Small toothed pulleys in a robot arm's belt drives need a rim at one end to keep the belt from running off toward the frame. The pulley ends in a spigot 18.96 mm across and 1.4 mm long, the belt's edge runs level with the spigot's root, and the frame's face lies 2 mm from there. Two pulleys are in use with the same spigot; the higher belt's back runs 27.2 mm across the wheel, speed stays below 400 rpm, and the only load is the belt's light side thrust. Five go into each arm, 300 a year.

Only 2 mm separates the belt from the frame, and the rim turns in that gap. I make the flange 1.2 mm thick, which leaves 0.8 mm of air. No screw head or circlip fits there.

So the pulley's own spigot holds it. The bore is 19 mm, with a 90° countersink that opens to 20.2 mm on the side away from the belt. The spigot's spare 0.2 mm is rolled over into that countersink and finishes flush.

The outside is 30 mm, 1.4 mm above the back of the higher belt, so the same flange serves both pulleys.

Side thrust is small, and aluminium 6061-T6 carries it. At 300 a year turning from bar suits a plain ring: it is bored, countersunk and parted off in one go. The belt runs against the parted face. The belt's side rubs across that face's outer edge on its way onto the pulley, and an edge left sharp from parting would shave the belt. So that edge gets a 0.3 mm chamfer, turned just before the ring is parted right through; the flat face still reaches 29.4 mm across, 1.1 mm above the back of the higher belt.

CAD program (FreeCAD, mm):

```python
"""Spool flange."""

import FreeCAD as App
import Part
from FreeCAD import Vector

LEAD_IN = 0.4
SPOOL_FLANGE_Z = 0.8
SPOOL_Z = 2
SPOOL_SPIGOT = 19
SPOOL_FLANGE_D = 30
STAKE = 0.6
BELT_CHAMFER = 0.3  # on the edge that the belt's side crosses


def circles_at(shape, z):
    return [e for e in shape.Edges if isinstance(e.Curve, Part.Circle) and abs(e.CenterOfMass.z - z) < 1e-6]


def make_spool_flange():
    """The belt runs against its face at z = 0."""
    thickness = SPOOL_Z - SPOOL_FLANGE_Z
    flange = Part.makeCylinder(SPOOL_FLANGE_D / 2, thickness)
    flange = flange.makeChamfer(LEAD_IN, circles_at(flange, thickness))
    flange = flange.makeChamfer(BELT_CHAMFER, circles_at(flange, 0))
    bore = Part.makeCylinder(SPOOL_SPIGOT / 2, thickness)
    countersink = Part.makeCone(SPOOL_SPIGOT / 2, SPOOL_SPIGOT / 2 + STAKE, STAKE, Vector(0, 0, thickness - STAKE))
    return flange.cut(bore).cut(countersink)


result = make_spool_flange()
Part.show(result)
```
